A short circuit tries to throw a draw-out breaker forward out of its cradle. Two of these parts, on a turning cross shaft, block it once it is home. Sizes are from the shaft's axis, forward and up.

- Shaft: 18 mm diameter, steel. It turns 70° to bring the part up from its lowered position, and its drive holds it there against the thrust.
- A shoe on the breaker, 15 mm wide, has a vertical front face 31.6 mm forward, from 15 to 25.5 mm up. The part stands in front of this face with 0.3 to 0.5 mm of play.
- In front of that face the shoe overhangs at 25.5 mm up, as far as 49 mm forward. From there it slopes down to 19 mm up at 53 mm forward.
- Thrust: 7.5 kN forward on each part, or up to 11 kN on one of them when the fault loads one side more.
- When lowered, it must let the shoe pass 15 mm above the axis and stay clear of a floor 38 mm below it.
- Its outer side locates the shaft endwise against a bush.
- 6,000 a year, greased, indoors.

The part is a flat hook, so it is laser-cut from 8 mm S355 plate, with an 18.1 mm bore for welding to the shaft.

The hub has a 14 mm radius, which leaves 1 mm under the passing shoe. A 28 mm deep arm runs forward from it to an upright nose, whose face stands 32 mm from the axis, 0.4 mm in front of the shoe. The nose ends 21.5 mm up, 4 mm below the overhang.

The nose's root is the weakest place: 10.9 × 8 mm, with the thrust about 3.5 mm above it. That gives 166 MPa in bending and 86 MPa in shear, or about 220 MPa combined at 7.5 kN. At 11 kN it is about 330 MPa, still under the yield of 355.

The thrust passes about 17.5 mm above the axis, so it also tries to turn the part down, with 131 N·m, or 193 N·m at 11 kN. A fillet weld all round the shaft, 3 mm in the throat, carries that and the thrust itself. At 11 kN it bears about 190 MPa in shear, under the 205 at which S355 yields.

The lower front corner is rounded to 14 mm. The flat outer side serves as the shaft's end stop, so the weld goes on the inner side only: a bead outside would foul the bush.

CAD program (build123d, mm):

```python
"""Locking claw. Rises before the breaker's shoe as it comes home, and takes a short circuit's thrust, 7.5 kN a side.

Drawn raised: x runs along the shaft from the middle of the plate, y forward and z up. The shaft's axis stands at y = 220, z = 41.
"""

from contextlib import contextmanager
from build123d import *

FREE = 0.1
CROSS_SHAFT = (220, 41)
CROSS_D = 18
CLAW_T = 8
CLAW_HUB = 14
CLAW_TIP = (252, 62.5)
ADD = Mode.ADD
CUT = Mode.SUBTRACT
PLANES = {"x": Plane.YZ, "y": Plane.XZ, "z": Plane.XY}


def outline(*corners, mode=ADD):
    """A polygon; a corner with a third number is rounded to that radius."""
    face = Face(Wire.make_polygon([corner[:2] for corner in corners]))
    for u, v, *radius in corners:
        if radius:
            face = face.fillet_2d(radius[0], [face.vertices().sort_by_distance((u, v, 0))[0]])
    add(face if face.normal_at().Z > 0 else -face, mode=mode)


def discs(d, *centres, mode=ADD):
    with Locations(*centres):
        Circle(d / 2, mode=mode)


def holes(d, *centres):
    discs(d, *centres, mode=CUT)


@contextmanager
def extruded(axis, start, end, draft=0, mode=ADD, nose=0):
    """Extrudes the sketch drawn inside it along an axis; with draft it narrows toward the end, whose edges the nose radius rounds."""
    with BuildSketch() as profile:
        yield
    normal = -1 if axis == "y" else 1
    solids = extrude(profile.sketch, abs(end - start), dir=(0, 0, 1), taper=draft, mode=Mode.PRIVATE).solids()
    if nose:
        solids = [solid.fillet(nose, solid.edges().group_by(Axis.Z)[-1]) for solid in solids]
    form = Compound(solids)
    add(PLANES[axis].offset(normal * start) * (form if normal * (end - start) > 0 else form.mirror(Plane.XY)), mode=mode)


(y, z), (face, tip) = CROSS_SHAFT, CLAW_TIP
with BuildPart() as claw:
    with extruded("x", -CLAW_T / 2, CLAW_T / 2):
        outline((y, z - CLAW_HUB), (face + 1, z - CLAW_HUB, 14), (face + 13.5, tip, 3), (face, tip, 2.5), (face, z + CLAW_HUB, 1), (y, z + CLAW_HUB))
        discs(2 * CLAW_HUB, CROSS_SHAFT)
        holes(CROSS_D + FREE, CROSS_SHAFT)

result = claw.part
```
